- Cover for a servo bay in the flat underside of a drone's wing. It comes off whenever a servo is changed.
- Opening in the skin: 47 × 67 mm with 3 mm corners.
- Four bosses behind the skin take 2.2 mm tapping screws, on a 54 × 74 mm rectangle centred on the opening.
- The servo stays at least 1 mm above the outer surface of the skin.
- Air at 22 m/s pulls on it with up to 300 Pa.
- It lies in the airflow, so any step should be small. Sun, rain, -10 to +45 °C.
- Six bays an aircraft: 600 a year.

Suction is small: 300 Pa over 63 × 83 mm is 1.6 N, shared by four screws. Stiffness and a low step matter more than strength.

A flat plate laid on the outside is simplest. A flush cover would need a recess in a thin skin. I cut it from 0.6 mm aluminium sheet, 5052-H32, deburr it and paint it over an etch primer, so the step is only 0.6 mm high.

Plywood this thin would be lighter, but it is not stiff enough. Birch plywood has a modulus of about 16 GPa along its face grain, but only 1 GPa across it. Reckoned as a beam resting on the screws, both ways, with the two bows added, a plywood plate would bow out at 300 Pa by 2.3 mm with the grain along its length and 6.6 mm with the grain across, and its edges would lift into the airflow. Aluminium has 70 GPa every way: the same plate bows by 0.12 mm. It weighs 8 g instead of 2 g, which adds less than 40 g to an aircraft.

At 63 × 83 mm it overlaps the opening by 8 mm all round, which puts the screws over solid support and leaves 4.5 mm from their centres to the edge. The corners have a 4 mm radius, so they don't catch. The holes are 2.5 mm for 2.2 mm screws, enough play to line up four screws by hand. The plate is symmetrical and can't be fitted the wrong way round.

CAD program (build123d, mm):

```python
"""Wing hatch."""

from build123d import *

BAY_RIM = 7
WING_WINDOW = (47, 67)
WING_HATCH_T = 0.6  # aluminium sheet; plywood this thin would bow out under suction
CUT = Mode.SUBTRACT


def corners(width, height):
    return [(a * width / 2, b * height / 2) for a in (-1, 1) for b in (-1, 1)]


def holes(spots, d):
    with Locations(*spots):
        Circle(d / 2, mode=CUT)


def bay_screws(size):
    return corners(size[0] + BAY_RIM, size[1] + BAY_RIM)


BAY_SCREW_HOLE = 2.5

with BuildPart() as hatch:
    with BuildSketch():
        RectangleRounded(WING_WINDOW[0] + 2 * BAY_RIM + 2, WING_WINDOW[1] + 2 * BAY_RIM + 2, 4)
        holes(bay_screws(WING_WINDOW), BAY_SCREW_HOLE)
    extrude(amount=WING_HATCH_T)

result = hatch.part
```
